Streamlined, flooded tail fairing of an underwater vehicle; it also carries the swinging propulsion unit. Distances run aft from the hull seam.
- Front: fits over a flange 97.3 mm across and 17 mm long, flush with a 100 mm hull. M3 threads wait at 5.5 mm (both sides, top) and 9.5 mm (bottom).
- At 82 mm: two M6 pivot screws on a vertical axis carry a 57 mm gimbal ring, fitted from the front. At 16° of yaw, steps on the ring must strike a face 5 mm ahead of the pivot, 33 mm to the side. Steering peak: 2.5 N m.
- Rear: a rubber boot buttons into a 36 mm opening with a 3 mm edge, ending at 113 mm.
- Top: antenna housing on M2.5 screws at 21 and 67 mm; its cable fitting, a 17 mm hexagon, passes at 43 mm. The housing covers that hole; a 3 mm vent runs across the housing at 38 mm, open on both sides.
- Also a zinc anode on an M4 stud and an M3 bonding screw.
- Sea water, filling and draining by itself. Ten a year.

The sea stands on both sides, so the wall carries no depth pressure and 2.5 mm of 6061-T6 is enough. At ten a year I turn it: the outside from heavy tube, then the inside in soft jaws bored to the cone.

A 2.5 mm wall would give the M6 pivot screws only two and a half threads. So I leave a band inside at the pivot, bored to 62 mm, where the metal is 4.7 mm thick. Its front face, 5 mm ahead of the axis, is the yaw stop; a 1 mm chamfer keeps its inner edge clear, so that the steps meet the face first. The anode's thread goes into the same band.

The lowest cone screw sits further aft than the others, so the cone fits one way round only. Two 5 mm holes underneath flood and drain it. The 20.5 mm hole on top passes the hexagon, 19.6 mm over its corners, and lets air out through the housing's vent. It is anodised, but left bare under the anode and the bonding screw.

The part in FreeCAD (millimetres):

```python
"""Tail cone. The origin is on the axis at the hull seam; Y runs forward, so distances aft are negative. X to starboard, Z up."""

import FreeCAD as App
import Part
from FreeCAD import Vector
from math import asin, cos, radians, sin, sqrt

Y = Vector(0, 1, 0)
Z = Vector(0, 0, 1)
CLEAR = {2: 2.2, 2.5: 2.8, 3: 3.4, 4: 4.2, 10: 10.2}
HULL_R = 50
CONE_SEAT_R, CONE_SCREW_SEAT, CONE_SCREW_Y = 48.7, HULL_R - 0.3, -5.5
CONE_SCREWS = [(0, CONE_SCREW_Y), (90, CONE_SCREW_Y), (180, CONE_SCREW_Y), (270, CONE_SCREW_Y - 4)]  # the lowest stands further aft and clocks the cone
CONE_L, CONE_STRAIGHT, CONE_END_R, MOUTH_R = 113, 8, 20, 18
CONE_ARC = ((CONE_L - CONE_STRAIGHT) ** 2 + (HULL_R - CONE_END_R) ** 2) / (2 * (HULL_R - CONE_END_R))
CONE_WALL, CONE_SEAT_Y, MOUTH_L = 2.5, -17.5, 3
PIVOT_Y, CONE_BAND_R, CONE_BAND_HALF = -82, 31, 5  # the gimbal's centre and its seat
CONE_BAND_CHAMFER = 1  # clears the flanks of the gimbal's lugs, so that their steps meet the band's face first
FLOOD_HOLES, FLOOD_HOLE_D = (-24, -60), 5  # under the cone
BLISTER_SCREWS = (-21, -67)
LEAD_HOLE_Y, LEAD_HOLE_D, LEAD_HOLE_Z = -43, 20.5, 40  # passes the antennas' penetrator
ANODE_ANGLE = 225
ANODE_THREAD = 4
ANODE_SEAT_D = 16
ANODE_SEAT_DEPTH = 0.9
BONDING_ANGLE = 135
BONDING_Y = -30


def ray(angle):
    """The direction across the hull, from starboard over the top."""
    return Vector(cos(radians(angle)), 0, sin(radians(angle)))


def at(point, way):
    return App.Placement(point, App.Rotation(Z, way))


def radial(angle, r, y):
    return at(ray(angle) * r + Y * y, ray(angle))


def plain_hole(d, depth, above=2):
    return Part.makeCylinder(d / 2, depth + above, Vector(0, 0, -depth))


def sunk_hole(d, depth):
    """For an ISO 10642 head, whose top lies at the origin."""
    head, hole = 1.12 * d, CLEAR[d] / 2
    sink = Part.makeCone(hole, head + 1, 1 + head - hole, Vector(0, 0, hole - head))
    shank = Part.makeCylinder(hole, depth + hole - head, Vector(0, 0, -depth))
    return sink.fuse(shank)


def cone_r(y, wall=0):
    return HULL_R - CONE_ARC + sqrt((CONE_ARC - wall) ** 2 - (y + CONE_STRAIGHT) ** 2)


def cone_normal(y):
    slope = asin((y + CONE_STRAIGHT) / CONE_ARC)
    return Vector(0, sin(slope), cos(slope))


def on_cone(y, height=0, angle=90):
    turn = App.Placement(Vector(0, 0, 0), App.Rotation(Y, 90 - angle))
    return turn * at(Vector(0, y, cone_r(y)) + cone_normal(y) * height, cone_normal(y))


def cone_inside_point(y):
    return Vector(cone_r(y, CONE_WALL), y, 0)


def cone_arc(start, end, wall=0):
    y = (start.y + end.y) / 2
    return Part.Arc(start, Vector(cone_r(y, wall), y, 0), end).toShape()


BAND_END_Y = -CONE_STRAIGHT - sqrt((CONE_ARC - CONE_WALL) ** 2 - (CONE_BAND_R - HULL_R + CONE_ARC) ** 2)
CONE_SEAT = [Vector(CONE_SEAT_R + 0.3, 0, 0), Vector(CONE_SEAT_R, -0.3, 0), Vector(CONE_SEAT_R, CONE_SEAT_Y, 0), cone_inside_point(CONE_SEAT_Y)]
BAND_FACE_Y = PIVOT_Y + CONE_BAND_HALF  # the yaw stop
CONE_BAND = [
    cone_inside_point(BAND_FACE_Y),
    Vector(CONE_BAND_R + CONE_BAND_CHAMFER, BAND_FACE_Y, 0),
    Vector(CONE_BAND_R, BAND_FACE_Y - CONE_BAND_CHAMFER, 0),
    Vector(CONE_BAND_R, BAND_END_Y, 0),
]
CONE_MOUTH = [cone_inside_point(MOUTH_L - CONE_L), Vector(MOUTH_R, MOUTH_L - CONE_L, 0), Vector(MOUTH_R, -CONE_L, 0)]
ANODE_PLACE, BONDING_PLACE = on_cone(PIVOT_Y, -ANODE_SEAT_DEPTH, ANODE_ANGLE), on_cone(BONDING_Y, 0, BONDING_ANGLE)
FLOOD_PLACES = [on_cone(y, 0, 270) for y in FLOOD_HOLES]

cone_end = Vector(CONE_END_R, -CONE_L, 0)
straight_end = Vector(HULL_R, -CONE_STRAIGHT, 0)
profile = Part.Wire([
    Part.makePolygon(CONE_SEAT),
    cone_arc(CONE_SEAT[-1], CONE_BAND[0], CONE_WALL),
    Part.makePolygon(CONE_BAND),
    cone_arc(CONE_BAND[-1], CONE_MOUTH[0], CONE_WALL),
    Part.makePolygon(CONE_MOUTH + [cone_end]),
    cone_arc(cone_end, straight_end),
    Part.makePolygon([straight_end, Vector(HULL_R, 0, 0), CONE_SEAT[0]]),
])
part = Part.Face(profile).revolve(Vector(0, 0, 0), Y, 360)

holes = []
for a, y in CONE_SCREWS:
    place = radial(a, CONE_SCREW_SEAT, y)
    holes.append((place, plain_hole(6, 0)))
    holes.append((place, plain_hole(CLEAR[3], 3)))
for a in (90, 270):
    holes.append((radial(a, cone_r(PIVOT_Y), PIVOT_Y), plain_hole(6, 6)))
for y in BLISTER_SCREWS:
    holes.append((on_cone(y), plain_hole(2.5, 4)))
holes.append((at(Vector(0, LEAD_HOLE_Y, HULL_R), Z), plain_hole(LEAD_HOLE_D, HULL_R - LEAD_HOLE_Z)))
for place in FLOOD_PLACES:
    holes.append((place, plain_hole(FLOOD_HOLE_D, 4)))
holes.append((ANODE_PLACE, plain_hole(ANODE_SEAT_D, 0)))
holes.append((ANODE_PLACE, plain_hole(ANODE_THREAD, 7)))
holes.append((BONDING_PLACE, sunk_hole(3, 4)))

for place, hole in holes:
    part = part.cut(hole.transformed(place.toMatrix()))

result = part
Part.show(result)
```
